To reach the plugs that join two cable harnesses, a fitter opens the side of a robot's moving elbow housing, and this cover closes that opening against dust and splash water (IP54). The opening is 160 by 98 mm in a milled face of about 203 by 141 mm; measured from its centre, M5 threads lie at 0 and ±88 mm along and ±59 mm across, and a 1.5 mm rubber gasket goes between. It rides on the arm, so it should be light, and it carries no load but the gasket's pressure. Quantity: 400 a year.

Nothing here asks for a shape, so the cover is a flat plate, laser cut with its six holes, deburred and painted.

It has to stay flat enough to press the gasket between screws that stand 88 mm apart along the long sides and 118 mm at the ends. I choose 3 mm of 5052-H32: it weighs 200 × 138 × 3 mm × 2.68 g/cm³ = 0.22 kg, where 2 mm steel would weigh 0.43 kg and rust wherever a tool scratches the paint.

The outline is 200 by 138 mm, just inside the milled face, so the edge doesn't overhang, and it laps the opening by 20 mm all round. Corners of 20 mm radius, and cut edges broken by about 0.3 mm before painting, leave nothing sharp on a moving arm. The holes are 5.5 mm for the M5 screws.

The part in CadQuery (millimetres):

```python
"""Hatch cover, where it sits on the elbow housing: x runs along it, z across it, and +y points out of the opening.

Its centre lies at x = 144, z = 181; the housing's milled face is at y = 92, and the gasket fills the 1.2 mm between."""

import cadquery as cq

GASKET_GAP = 1.2
CLEAR = {3: 3.4, 4: 4.5, 5: 5.5, 6: 6.6, 8: 9, 10: 11, 12: 13.5, 16: 17.5}
U_SEAT_Y = -92
SHEET = 3

HATCH_SCREWS = [(x, z) for x in (56, 144, 232) for z in (122, 240)]

# The outer face of the cover; the sheet extrudes from it towards -y
outside = cq.Workplane("XZ", origin=(0, GASKET_GAP + SHEET - U_SEAT_Y, 0))

cover = outside.moveTo(144, 181).rect(200, 138).extrude(SHEET).edges("|Y").fillet(20)
screw_holes = outside.pushPoints(HATCH_SCREWS).circle(CLEAR[5] / 2).extrude(SHEET)

result = cover.cut(screw_holes)
```
